This part closes a small servo's gear room, holds the output's bearing and bolts to a helicopter frame. Datum: its lower rim, at the middle of a 23 x 12 mm body; x toward the output.

- Frame: touches at z = 0; M2 screws 27.8 apart on the centre line, or four at 27.6 x 7.2. Length limit 35.
- Bearing 4 x 7 x 2, outer ring's bore 4.86: x = 5.7, underside at z = 6.0, about 80 N radially.
- Output shaft: up to 4.0 across, passes out upward; horn above z = 9.9.
- Gear pin: 1.21 across, x = 0, ends at z = 7.5; 43 N. Gears on it end at 5.75.
- Wheels: 9.44 across at x = 5.7 up to z = 1.25; 9.24 at x = 0 up to 0.2, then 8.86 up to 2.9; 8.93 at x = 5.7 from 3.25 to 5.65. Motor's pinion: 2.54 at x = -5.5 up to 0.75.
- Output lugs: radius 4.55, z = 3.25 to 5.05; to be stopped at ±65 degrees with 0.255 N m. At neutral they flank a gap toward +x, in which the wheel is cut back to radius 3.4; their faces toward the gap lie 1 mm outside the ±65 degree lines through the axis.
- Deck below: holes 1.0 across, 1.5 deep, at x = 8.4, y = ±4.75.
- Four 1.2 mm thread-forming screws from below at ±10.2, ±4.7, reaching z = 3.55.
- 30,000 a year.

Bearing seat, pin seat and dowels must agree with each other, so one core forms all three in a single PA6-GF30 moulding. Walls are about 1 mm, with 0.6 degrees of draft.

The bearing's seat is 7.04 mm wide. Six ribs in it crush 0.05 mm a side on the outer ring, which takes up moulding scatter. The shoulder above is 6.14 mm inside, so it touches the outer ring only. The pin enters a blind 1.2 mm hole and bears on 1.5 mm of it: 43 N / (1.2 x 1.5) = 24 MPa.

A rib 2 mm wide on the end wall stops the lugs. It starts 3.65 mm from the output's axis, so 0.79 x 1.8 mm touches. At a lever of 4.04 mm the force is 63 N, or 44 MPa.

Mounting tabs 2.8 mm thick span 31.6 mm. They have open-ended centre holes and four ovals, for either screw pattern. Two moulded dowels, 1.0 x 1.2 mm, locate the deck. The screws form their threads in 1.05 mm pilot holes 4.2 mm deep.

CAD program (CadQuery, mm):

```python
"""Top case."""

import cadquery as cq

LENGTH, WIDTH, CORNER_R = 23.0, 12.0, 1.0
COVER_H, SLEEVE_H, DECK_H = 3.2, 9.8, 4.3
SLEEVE_Z = COVER_H
DECK_Z = SLEEVE_Z + SLEEVE_H
TOP_Z = DECK_Z + DECK_H
DRAFT = 0.6
WALL, INNER_R, ROOM_CORNER = 1.0, 0.3, 2.8  # wall, inside radius, and the bevel that leaves room for a screw in each corner
LIP_T = 0.8
LEAD_IN = 0.3
DOWEL_D, DOWEL_L, DOWEL_X, DOWEL_PITCH = 1.0, 1.2, 8.4, 9.5  # two dowels, size for size in their holes, and the gear pin set the top case on the deck
SCREW_PITCH_X, SCREW_PITCH_Y = 20.4, 9.4
SCREW_HOLE_D, SCREW_PILOT_D, SCREW_PILOT_DEPTH = 1.3, 1.05, 4.2
ROOF_H, CROWN_W, CROWN_R = 8.3, 9.6, 0.7
ROOF = [(-11.5, 6.7), (-6.6, ROOF_H), (8.0, ROOF_H), (11.5, 7.1)]
SHOULDER = [(-11.5, 5.6), (-2.0, 6.7), (7.3, 7.2), (11.5, 6.1)]
CREASE_R, EDGE_R = 4.0, 0.2
BOSS_D, BOSS_H, BOSS_HOLE_D, BOSS_CHAMFER, BOSS_BLEND = 8.8, 9.3, 4.2, 0.25, 0.1
TAB_SPAN, TAB_T, TAB_R, TAB_BLEND = 31.6, 2.8, 1.9, 0.3
TAB_LINE_H, TAB_STEP, TAB_EDGE_R = 1.05, 0.08, 0.15
TAB_HOLE_D, TAB_SLOT_W, TAB_HOLE_PITCH = 2.6, 2.0, 27.8  # M2 mounting screws
OVAL, OVAL_PITCH_X, OVAL_PITCH_Y = (2.1, 2.7, 0.9), 27.6, 7.2  # M2 mounting screws
OVAL_RIM, OVAL_RIM_DEPTH = 0.4, 0.15
ROOF_LABEL, ROOF_LABEL_X = (5.2, 8.4, 0.5), -3.1
LABEL_RECESS = 0.15
LABEL_MARGIN = 0.1


class Gear:
    def __init__(self, teeth, module, shift, width, addendum, backlash):
        self.teeth, self.module, self.shift = teeth, module, shift
        self.width, self.addendum, self.backlash = width, addendum, backlash


BOTTOM_WHEEL = Gear(45, 0.2, -0.4, 0.6, 1, 0.03)
BOTTOM_PINION, CENTRE_WHEEL = Gear(11, 0.2, 0.4, 1.25, 0.95, 0), Gear(46, 0.2, -0.4, 0.7, 1, 0.03)
CENTRE_PINION, TOP_WHEEL = Gear(14, 0.2, 0.35, 1.85, 0.95, 0), Gear(43, 0.2, -0.35, 1.3, 1, 0.02)
TOP_PINION, OUTPUT_WHEEL = Gear(11, 0.25, 0.45, 2.75, 0.95, 0), Gear(34, 0.25, -0.135, 2.4, 1, 0.02)
PIN_SEAT_D = 1.2
WHEEL_GAP, END_PLAY, HUB_H, BREAK = 0.35, 0.05, 0.1, 0.1  # with the end play at each face taken up, 0.2 stays between the wheels
CRUSH = 0.05


def centres(pinion, wheel):
    return pinion.module * (pinion.teeth + wheel.teeth) / 2


def tip_d(gear):
    return gear.module * (gear.teeth + 2 * (gear.shift + gear.addendum))


OUTPUT_X = 5.7
PIN_X = OUTPUT_X - centres(CENTRE_PINION, TOP_WHEEL)
TRAY_DEPTH = 0.65
TIP_GAP = 0.18
PIN_L, PIN_SEAT_L, PIN_BOSS_D, PIN_BOSS_H = 10.4, 2.45, 3.2, 0.2  # the upper seat bears 43 N at stall on 1.5 of its length, 24 MPa
TRAY_Z = TOP_Z - TRAY_DEPTH
PIN_Z = TRAY_Z + PIN_BOSS_H - PIN_SEAT_L
BOTTOM_GEAR_Z = TRAY_Z + PIN_BOSS_H + END_PLAY
CENTRE_GEAR_Z = BOTTOM_GEAR_Z + BOTTOM_WHEEL.width + WHEEL_GAP
TOP_GEAR_Z = BOTTOM_GEAR_Z + BOTTOM_WHEEL.width + BOTTOM_PINION.width + HUB_H + END_PLAY
OUTPUT_Z = CENTRE_GEAR_Z + CENTRE_WHEEL.width + CENTRE_PINION.width + HUB_H + END_PLAY
PIN_BOSS_Z = TOP_GEAR_Z + TOP_WHEEL.width + TOP_PINION.width + HUB_H + END_PLAY
BEARING_D = 7.0
BEARING_W = 2.0
COLLAR_H = 0.35
BEARING_Z = OUTPUT_Z + OUTPUT_WHEEL.width + COLLAR_H
SEAT_PLAY, SEAT_SHOULDER, SEAT_RIBS, SEAT_RIB_D = 0.04, 0.45, 6, 1.2
LUG_REACH = 4.55
STOP_RIB_R = 3.65
STOP_RIB_W = 2.0
SCREWS = [(sx * SCREW_PITCH_X / 2, sy * SCREW_PITCH_Y / 2) for sx in (-1, 1) for sy in (-1, 1)]
DOWELS = [(DOWEL_X, side * DOWEL_PITCH / 2) for side in (-1, 1)]


def cylinders(points, z, radius, height):
    """Upright cylinders that start at z."""
    return cq.Workplane("XY", origin=(0, 0, z)).pushPoints(points).circle(radius).extrude(height)


def cones(points, z, bottom_r, top_r, height):
    """Upright cones that start at z."""
    cone = cq.Solid.makeCone(bottom_r, top_r, height)
    return cq.Workplane("XY", origin=(0, 0, z)).pushPoints(points).eachpoint(lambda loc: cone.moved(loc))


def rounded_rect(length, width, radius):
    return cq.Sketch().rect(length, width).vertices().fillet(radius)


def room_outline():
    """The inside of the case, with a bevel past each screw."""
    return (
        cq.Sketch()
        .rect(LENGTH - 2 * WALL, WIDTH - 2 * WALL)
        .vertices()
        .chamfer(ROOM_CORNER)
        .reset()
        .vertices()
        .fillet(0.5)
    )


def side_outline(top, drop=0.0, arched=False):
    """All that lies under a roof line, seen from the side."""
    (x0, z0), second, third, (x3, z3) = [(x, z - drop) for x, z in top]
    side = cq.Sketch()
    if arched:
        side = side.arc((x0, z0), second, third)
    else:
        side = side.segment((x0, z0), second).segment(third)
    for point in [(x3, z3), (x3 + 1, z3), (x3 + 1, -1.0), (x0 - 1, -1.0), (x0 - 1, z0)]:
        side = side.segment(point)
    creases = cq.selectors.BoxSelector((x0 + 1, 0, -1), (x3 - 1, 2 * BOSS_H, 1))
    return side.close().assemble().vertices(creases).fillet(CREASE_R - drop)


def under_roof(outline, half_width):
    """A side outline, extruded across the case."""
    return cq.Workplane("XZ", origin=(0, half_width, 0)).placeSketch(outline).extrude(2 * half_width)


def ceiling_edges(block):
    """Where the upright faces of a block meet its roof."""
    upright = block.faces().filter(lambda face: face.BoundingBox().zmin < 1)
    return upright.edges().filter(lambda edge: edge.BoundingBox().zmin > 1)


def top_case_room():
    # The gear room, bearing seat and blind holes of the top case
    block = cq.Workplane("XY").placeSketch(room_outline()).extrude(ROOF_H, taper=DRAFT)
    crown = block.intersect(under_roof(side_outline(ROOF, WALL), CROWN_W / 2 - LIP_T))
    room = block.intersect(under_roof(side_outline(SHOULDER, WALL, arched=True), WIDTH))
    room = ceiling_edges(room).fillet(INNER_R).union(crown)
    output, pin = [(OUTPUT_X, 0)], [(PIN_X, 0)]
    bearing_z, pin_boss_z = BEARING_Z - TOP_Z, PIN_BOSS_Z - TOP_Z
    # Ribs that carry the dowels, and room round the centre and output wheels
    room = (
        room.cut(cylinders(DOWELS, 0, DOWEL_D / 2 + BREAK, ROOF_H))
        .union(cylinders(output, 0, tip_d(CENTRE_WHEEL) / 2 + TIP_GAP, CENTRE_GEAR_Z + CENTRE_WHEEL.width + WHEEL_GAP - TOP_Z))
        .union(cylinders(output, 0, LUG_REACH + TIP_GAP, bearing_z))
        .cut(cylinders(output, bearing_z, BOSS_D / 2 + 0.2, 2))
        .cut(cylinders(pin, pin_boss_z, PIN_BOSS_D / 2, 2))
    )
    # Seat of the MR74 bearing: ribs crush on its outer ring, and the shoulder touches that ring only
    seat_r = (BEARING_D + SEAT_PLAY) / 2
    seat_ribs = (
        cq.Workplane("XY", origin=(OUTPUT_X, 0, bearing_z))
        .polarArray((BEARING_D + SEAT_RIB_D) / 2 - CRUSH, 180 / SEAT_RIBS, 360, SEAT_RIBS)
        .circle(SEAT_RIB_D / 2)
        .extrude(BEARING_W)
    )
    room = (
        room.union(cylinders(output, bearing_z, seat_r, BEARING_W))
        .cut(seat_ribs)
        .union(cones(output, bearing_z, seat_r + LEAD_IN / 2, seat_r - LEAD_IN / 2, LEAD_IN))
        .union(cylinders(output, bearing_z, seat_r - SEAT_SHOULDER, BEARING_W + BREAK))
        .union(cylinders(output, bearing_z, BOSS_HOLE_D / 2, TOP_Z + BOSS_H - BEARING_Z))
    )
    # The rib on the end wall that the output gear's lugs meet
    stop_rib = cq.Workplane("XY", origin=(OUTPUT_X + STOP_RIB_R, 0, OUTPUT_Z - WHEEL_GAP - TOP_Z)).box(
        2 * WALL, STOP_RIB_W, BOSS_H, centered=(False, True, False)
    )
    return (
        room.cut(stop_rib)
        .union(cylinders(pin, pin_boss_z, PIN_SEAT_D / 2, PIN_Z + PIN_L + END_PLAY - PIN_BOSS_Z))
        .union(cones(pin, pin_boss_z, PIN_SEAT_D / 2 + BREAK, PIN_SEAT_D / 2, BREAK))
        .union(cylinders(SCREWS, 0, SCREW_PILOT_D / 2, SCREW_PILOT_DEPTH))
        .union(cones(SCREWS, 0, SCREW_HOLE_D / 2, SCREW_PILOT_D / 2, LEAD_IN))
    )


def top_case_block(width, corner, top, arched):
    """One storey of the top case: a drafted block under a roof line, with blended edges."""
    block = (
        cq.Workplane("XY")
        .placeSketch(rounded_rect(LENGTH, width, corner))
        .extrude(BOSS_H, taper=DRAFT)
        .intersect(under_roof(side_outline(top, arched=arched), WIDTH))
    )
    return ceiling_edges(block).fillet(EDGE_R)


def tab_blend():
    """The tabs above their mould line, with a round edge, blended into the end walls."""
    plate = (
        cq.Workplane("XY", origin=(0, 0, TAB_LINE_H))
        .placeSketch(rounded_rect(TAB_SPAN - 2 * TAB_STEP, WIDTH - 2 * TAB_STEP, TAB_R - TAB_STEP))
        .extrude(TAB_T - TAB_LINE_H, taper=DRAFT)
        .faces(">Z")
        .edges()
        .fillet(TAB_EDGE_R)
    )
    wall_foot = cq.selectors.BoxSelector(
        (-LENGTH / 2 - 0.5, -WIDTH / 2 - 0.5, TAB_T - 0.1), (LENGTH / 2 + 0.5, WIDTH / 2 + 0.5, TAB_T + 0.1)
    )
    middle = cq.Workplane("XY", origin=(0, 0, TAB_LINE_H)).box(
        LENGTH + 2 * WALL, WIDTH - 2 * (TAB_STEP + EDGE_R), TAB_T, centered=(True, True, False)
    )
    return (
        cq.Workplane("XY")
        .placeSketch(rounded_rect(LENGTH, WIDTH, CORNER_R))
        .extrude(TAB_T + 1, taper=DRAFT)
        .union(cq.Workplane("XY").box(TAB_SPAN + 2, WIDTH + 2, TAB_T, centered=(True, True, False)))
        .edges(wall_foot)
        .fillet(TAB_BLEND)
        .intersect(middle)
        .union(plate)
    )


boss_reach = BOSS_D / 2 + 0.05
boss_foot = cq.selectors.BoxSelector(
    (OUTPUT_X - boss_reach, -boss_reach, 7.0), (OUTPUT_X + boss_reach, boss_reach, BOSS_H - 0.1), boundingbox=True
)
top = (
    top_case_block(WIDTH, CORNER_R, SHOULDER, arched=True)
    .union(top_case_block(CROWN_W, CROWN_R, ROOF, arched=False))
    .union(cylinders([(OUTPUT_X, 0)], BOSS_H - 2.6, BOSS_D / 2, 2.6))
    .edges(boss_foot)
    .fillet(BOSS_BLEND)
    .faces(">Z")
    .edges()
    .chamfer(BOSS_CHAMFER)
)

# Mounting tabs, stepped at their mould line
tab_base = cq.Workplane("XY").placeSketch(rounded_rect(TAB_SPAN, WIDTH, TAB_R)).extrude(TAB_LINE_H, taper=DRAFT)
tab_holes = (
    cq.Workplane("XY")
    .rarray(TAB_HOLE_PITCH, 1, 2, 1)
    .circle(TAB_HOLE_D / 2)
    .extrude(TAB_T)
    .union(cq.Workplane("XY").rarray(TAB_SPAN, 1, 2, 1).rect(TAB_SPAN - TAB_HOLE_PITCH, TAB_SLOT_W).extrude(TAB_T))
)
ovals = cq.Workplane("XY").rarray(OVAL_PITCH_X, OVAL_PITCH_Y, 2, 2).placeSketch(rounded_rect(*OVAL)).extrude(TAB_T)
oval_rims = (
    cq.Workplane("XY", origin=(0, 0, TAB_T - OVAL_RIM_DEPTH))
    .rarray(OVAL_PITCH_X, OVAL_PITCH_Y, 2, 2)
    .placeSketch(rounded_rect(OVAL[0] + 2 * OVAL_RIM, OVAL[1] + 2 * OVAL_RIM, OVAL[2] + OVAL_RIM))
    .extrude(OVAL_RIM_DEPTH)
)
hole_rims = cones(
    [(-TAB_HOLE_PITCH / 2, 0), (TAB_HOLE_PITCH / 2, 0)],
    TAB_T - 2 * BREAK,
    TAB_HOLE_D / 2 - BREAK,
    TAB_HOLE_D / 2 + BREAK,
    2 * BREAK,
)
label = (
    cq.Workplane("XY", origin=(ROOF_LABEL_X, 0, ROOF_H - LABEL_RECESS))
    .placeSketch(rounded_rect(ROOF_LABEL[0] + 2 * LABEL_MARGIN, ROOF_LABEL[1] + 2 * LABEL_MARGIN, ROOF_LABEL[2] + LABEL_MARGIN))
    .extrude(LABEL_RECESS)
)
top = (
    top.union(tab_base)
    .union(tab_blend())
    .cut(tab_holes)
    .cut(ovals)
    .cut(oval_rims)
    .cut(hole_rims)
    .cut(label)
    .cut(top_case_room())
)

# Dowels into the deck
top = top.union(cylinders(DOWELS, -DOWEL_L, DOWEL_D / 2, DOWEL_L)).faces("<Z").edges().chamfer(2 * BREAK)

result = top
```
